- Holds a round vacuum indicator on the side of a keg gripper's mast, facing the operator.
- Datum: the mast's flat side, on the mast's centre line at the indicator's height.
- Mast: 30 mm square tube, wall 3, with M3 threads 8 toward the operator and 13.5 above and below the datum. They can be reached only from the side.
- Indicator: M16, collar 28. Its shank is plain for 42 behind the collar, then threaded to 54. A nut 8 thick clamps it from behind.
- Room: hoses run past from 8 beyond the mast's centre line, on the side away from the operator. Nothing, the nut included, may reach them.
- Loads: knocks only. Hosed daily.
- 20 needed each year.

The indicator's shank sets the length: 46 of housing and 8 of nut use its full 54, with the nut wholly on thread. The block starts 2 from the mast's centre line toward the operator, so the nut ends 6 beyond that line on the far side, clear of the hoses.

It is milled from 6061 in three set-ups. A 16.5 bore runs straight through.

Two M3 screws cross the block into the mast. Their 6.5 counterbores go in from the outer side and stop 15.5 from the mast, so that M3 x 20 screws pass right through the 3 mm wall. Each counterbore keeps 2 mm of metal toward the bore and 2.25 toward the outside, which makes the block 38 high. It is 36 wide, with the bore in the middle.

The model, in build123d:

```python
"""Indicator housing. The origin is on the bore's axis at the nut's end, and z runs toward the operator.
The mast's flat side lies at x = 18, and its centre line at z = -2."""

import math
from collections import namedtuple
from build123d import *

INDICATOR_WIDTH = 36
INDICATOR_HEIGHT = 38
INDICATOR_LENGTH = 46
INDICATOR_SCREW_Y = 6
INDICATOR_SCREW_Z = 13.5
INDICATOR_SEAT = 15.5
INDICATOR_CORNER = 1
X = Vector(1, 0, 0)
Z = Vector(0, 0, 1)
STANDING = (Align.CENTER, Align.CENTER, Align.MIN)
Thread = namedtuple("Thread", "d pitch core clear")
M3 = Thread(3, 0.5, 2.5, 3.4)
M16 = Thread(16, 2, 14, 16.5)
Drilling = namedtuple("Drilling", "at along d depth blind thread thread_depth reamed", defaults=(False, None, 0, False))


def point_of(d):
    """The height of a 118 degree drill point."""
    return d / 2 / math.tan(math.radians(59))


def drill(holes):
    """Cuts the holes in the part that is being built."""
    for hole in holes:
        with Locations(Plane(hole.at, z_dir=hole.along)):
            Cylinder(hole.d / 2, hole.depth, align=STANDING, mode=Mode.SUBTRACT)
            if hole.thread:
                Cylinder(hole.thread.d / 2, hole.thread_depth, align=STANDING, mode=Mode.SUBTRACT)
            if hole.blind:
                with Locations((0, 0, hole.depth)):
                    Cone(hole.d / 2, 0, point_of(hole.d), align=STANDING, mode=Mode.SUBTRACT)


INDICATOR_BORE = Drilling((0, 0, INDICATOR_LENGTH), -Z, M16.clear, INDICATOR_LENGTH)
INDICATOR_HOLES = [Drilling((-INDICATOR_WIDTH / 2, s * INDICATOR_SCREW_Z, INDICATOR_SCREW_Y), X, M3.clear, INDICATOR_WIDTH) for s in (1, -1)]
INDICATOR_COUNTERBORES = [Drilling(hole.at, X, 6.5, INDICATOR_WIDTH - INDICATOR_SEAT) for hole in INDICATOR_HOLES]

with BuildPart() as part:
    with BuildSketch():
        RectangleRounded(INDICATOR_WIDTH, INDICATOR_HEIGHT, INDICATOR_CORNER)
    extrude(amount=INDICATOR_LENGTH)
    drill([INDICATOR_BORE, *INDICATOR_HOLES, *INDICATOR_COUNTERBORES])

result = part.part
```
